Eight soft lines run side by side up a robot's arm, and two of these parts, closed over them, stop the pull of the elbow's moving loop from reaching the connectors below. Across the arm the lines are, in order, 4, 4, 5, 5, 5, 5, 4 and 4 mm in diameter; the clamp stands on two small round pads with M4 threads, 30 mm to each side of the row's middle, and a cover lies 31.6 mm above the pads. The space is dry, the lines are laid in from above during assembly, and 800 parts are needed a year.

The lines must be laid in from above, so the clamp is split through their centres. Both halves are the same part, one turned over, which keeps it to one print file. PA12 powder printing needs no mould at 800 a year, and tumbling takes off the roughness that would chafe the jackets.

Each half is 72 × 12 × 7 mm, so the closed pair is 14 mm high and leaves room under the cover for screw heads. The half grooves are 3.6 and 4.6 mm in diameter, 0.4 mm less than their lines: enough to grip soft jackets without crushing them. Walls of 1.6 mm keep the lines apart, and at least 4.7 mm of plastic lies behind the grooves. Both mouths of every groove are rounded to 0.5 mm, since the moving loop would bend its lines over sharp edges and wear through their jackets. At the faces, that leaves 0.6 mm of wall between the grooves and at least 4.2 mm behind them.

Two 4.5 mm holes, 60 mm apart, let M4 screws run through both halves into the pads. They stand clear of the outer grooves by 5.75 mm.

The part in CadQuery (millimetres):

```python
"""One half of the upper harness clamp, as it lies on the pads: they touch it at z = -7, and z = 0 is the split."""

import cadquery as cq

CLEARANCE = {3: 3.4, 4: 4.5, 5: 5.5, 6: 6.6, 8: 9}

LINE = {"J1": 6, "J2": 6, "J3": 6, "J4": 5, "J5": 5, "J6": 5, "bus": 5, "arm bus": 5, "wrist bus": 5, "purge": 6, "purge 5": 4, "purge 6": 4, "air 1": 4, "air 2": 4}  # diameters
ELBOW_LINES = ("air 1", "air 2", "J4", "bus", "J5", "J6", "purge 5", "purge 6")
LINE_GAP = 1.2
SQUEEZE = 0.4
MOUTH_R = 0.5  # at both ends of each groove, where the moving loop bends its lines


def lanes(lines):
    """The middles of lines that lie side by side."""
    near = -sum(LINE[name] + LINE_GAP for name in lines) / 2
    middles = {}
    for name in lines:
        width = LINE[name] + LINE_GAP
        middles[name] = near + width / 2
        near += width
    return middles


CLAMP_SIZE = (72, 12, 14)
CLAMP_SPAN = 60
CLAMP_BOLTS = [(-CLAMP_SPAN / 2, 0), (CLAMP_SPAN / 2, 0)]

lines = ELBOW_LINES

high = CLAMP_SIZE[2] / 2
part = cq.Workplane("XY").rect(*CLAMP_SIZE[:2]).extrude(-high).edges("|Z").fillet(3)

for name, lane in lanes(lines).items():
    groove = (
        cq.Workplane("XZ")
        .center(lane, 0)
        .circle((LINE[name] - SQUEEZE) / 2)
        .extrude(CLAMP_SIZE[1], both=True)
    )
    part = part.cut(groove)

part = part.faces("|Y").edges("%CIRCLE").fillet(MOUTH_R)

# Clearance holes for cap screws
bolts = cq.Workplane("XY").pushPoints(CLAMP_BOLTS).circle(CLEARANCE[4] / 2).extrude(-high)

result = part.cut(bolts)
```
